A pneumatic trolley wheel has a rim in two halves, joined back to back. This is the outboard half. Sizes are from the wheel's middle plane, where the halves meet.

- The inboard half mirrors this profile. It alone has a hole for the inner tube's valve, 11.5 mm wide, in its cone.
- Tyre 3.50-7 at 2 bar: bead seat 178 mm in diameter, flange faces 30 mm from the middle plane.
- The tyre must go on with levers over a one-piece rim, with an inner tube inside.
- Hub: a tube 48 mm in diameter, fixed in the middle.
- Loads: 1,800 N at a kerb, and side thrust in turns.
- The tyre's flank is 44 mm out; stay inside it.
- Outdoors, 4,000 a year, with as many inboard halves.

Some 8,000 like halves a year justify press dies, so I draw the rim from a 2 mm disc of DC01, a cold-rolled forming steel, and pierce it for the hub. No wall turns back inward, and the inner radii are 3 mm, so the punch can leave.

A flat ring between about 50 and 64 mm radius meets the other half for spot welding. Inside it the disc rises to a boss 7 mm from the middle plane. The two halves thus hold the hub at places 14 mm apart, which resists tipping better than one plane would.

Outside the flat, a well drops 19 mm below the bead seat. One side of the tyre's bead sinks into it while the other is levered over the 200 mm flange. A cone then climbs to the seat and carries side thrust. The flange ends in a lip turned outward, which stiffens the edge and stays 36 mm from the middle plane.

CAD program (FreeCAD, mm):

```python
"""Outer rim."""

from math import cos, copysign, radians, tan

import FreeCAD as App
import Part
from FreeCAD import Vector

RIM_R, RIM_T, RIM_BEND = 100, 2, 3
BEAD_R, BEAD_Z = 89, 30  # 7 inch bead seat for a 3.50-7 tyre
WELL_R, WELL_Z, WELL_FLOOR, RIM_LIP = 70, 9, 68, 5
CONE_ANGLE = 28  # from well to bead seat: the cone carries the tyre's side thrust
SEAT_Z = WELL_Z + (BEAD_R - WELL_R) * tan(radians(CONE_ANGLE))
BOSS_R, BOSS_Z, BOSS_FOOT = 31, 7, 50
HUB_D = 48
RIM_HOLE = HUB_D + 0.4


def rim_faces():
    """A rim half's two faces as (r, z) points from the axis outward: the tyre's side, then the side that shows.

    Between its two end points, each face has three points for every bend: start, middle and end of the arc.
    """
    corners = [(0, BOSS_Z), (BOSS_R, BOSS_Z), (BOSS_FOOT, 0), (WELL_FLOOR, 0), (WELL_R, WELL_Z), (BEAD_R, SEAT_Z),
               (BEAD_R + 1, BEAD_Z), (RIM_R, BEAD_Z), (RIM_R, BEAD_Z + RIM_LIP)]
    middle = [Vector(max(r - RIM_T / 2, 0), z + RIM_T / 2, 0) for r, z in corners]
    directions = [(b - a).normalize() for a, b in zip(middle, middle[1:])]
    normals = [Vector(-d.y, d.x, 0) for d in directions]
    radius = RIM_BEND + RIM_T / 2

    faces = []
    for offset in (-RIM_T / 2, RIM_T / 2):
        points = [middle[0] + normals[0] * offset]
        for i, corner in enumerate(middle[1:-1]):
            before, after = directions[i], directions[i + 1]
            half_angle = before.getAngle(after) / 2
            length = radius * tan(half_angle)
            inward = (after - before).normalize()
            centre = corner + inward * (radius / cos(half_angle))
            turn = copysign(1, before.cross(after).z)
            points += [
                corner - before * length + normals[i] * offset,
                centre - inward * (radius - turn * offset),
                corner + after * length + normals[i + 1] * offset,
            ]
        points.append(middle[-1] + normals[-1] * offset)
        faces.append([(p.x, p.y) for p in points])
    return faces


def draw_face(points):
    """Draw a face's lines and bends on from its first point."""
    points = [Vector(r, 0, z) for r, z in points]
    edges = []
    for i in range(1, len(points) - 1, 3):
        edges.append(Part.LineSegment(points[i - 1], points[i]).toShape())
        edges.append(Part.Arc(points[i], points[i + 1], points[i + 2]).toShape())
    edges.append(Part.LineSegment(points[-2], points[-1]).toShape())
    return edges


tyre_side, shown_side = rim_faces()
profile = draw_face(tyre_side)
profile += draw_face([tyre_side[-1], shown_side[-1]])
profile += draw_face(shown_side[::-1])
profile += draw_face([shown_side[0], tyre_side[0]])

rim = Part.Face(Part.Wire(profile)).revolve(Vector(0, 0, 0), Vector(0, 0, 1), 360)
result = rim.cut(Part.makeCylinder(RIM_HOLE / 2, BEAD_Z))
Part.show(result)
```
